The fuel in our grill lies on slats, and this part carries them. Two bearers, 350 mm apart, support eight slats; together they form one half of the fuel grate.

Each bearer is 408 mm long and stands on two flat plates, 50 mm wide, one at each end. Take the plates' top as the datum. The slats are shallow Vs of 2 mm sheet, 120 degrees between the flanks, 4 mm outside bend radius and 11.8 mm tall. They lie across the bearer at 43 mm pitch, the first 19.5 mm from one end, with their keels 11 mm above the datum.

At red heat a slat grows about 4 mm between the bearers. It will be fixed to one of them and must be free to slide in the other, and we want one part for both. The worst load is a 10 kg fire on this half, so 49 N spread along each bearer. We need 1200 a year.

A plate on edge with a row of notches locates every slat and needs no bending. I laser-cut it from 5 mm stainless 304, 20 mm high, and passivate it after welding.

The notches have the slats' own 120 degrees. Their roots are rounded to 3 mm, less than the slat's 4 mm, so a slat sits on its flanks and can't rock on its keel. A slat can be welded into its notch, or left to slide lengthwise through it, so the same piece serves at both sides.

The slats stand 2.8 mm above the bearer's top edge, so the fuel rests on them.

Under a notch 10.8 mm of height remains. Over the 308 mm between the plates, the load gives 49 N x 308 / 8 = 1.9 Nm, and 19 MPa in that section. That is low, but creep at red heat still has to be seen in a fire test.

CAD program (CadQuery, mm):

```python
"""Fuel bearer. A comb of plate, on edge. Each slat is welded into one bearer, and is free to grow in the other's notch.

Drawn lying flat: y is the height above the plates' top, and the end next to the first slat is at x = 2.
"""

from math import cos, radians, tan
import cadquery as cq

SHEET = 2
PLATE = 3
HEAVY = 5
CORNER_R = 3
FUEL_L = 408
FUEL_GAP = 4
BEARER_H = 20
SLATS = 8
SLAT_PITCH = 43
SLAT_BEND = 60
SLAT_Z = 14
SLAT_YS = [(i + 0.5) * SLAT_PITCH for i in range(SLATS)]

slope = radians(SLAT_BEND / 2)
keel = SLAT_Z - PLATE - 2 * SHEET * (1 / cos(slope) - 1)
half = (BEARER_H - keel) / tan(slope)

start = FUEL_GAP / 2
end = start + FUEL_L
outline = [(start, 0), (start, BEARER_H)]
for y in SLAT_YS:
    outline += [(y - half, BEARER_H), (y, keel), (y + half, BEARER_H)]
outline += [(end, BEARER_H), (end, 0)]

result = (
    cq.Workplane("XY")
    .workplane(offset=-HEAVY / 2)
    .polyline(outline)
    .close()
    .extrude(HEAVY)
    # the roots of the notches
    .edges("|Z")
    .edges("not(<Y or >Y)")
    .fillet(CORNER_R)
)
```
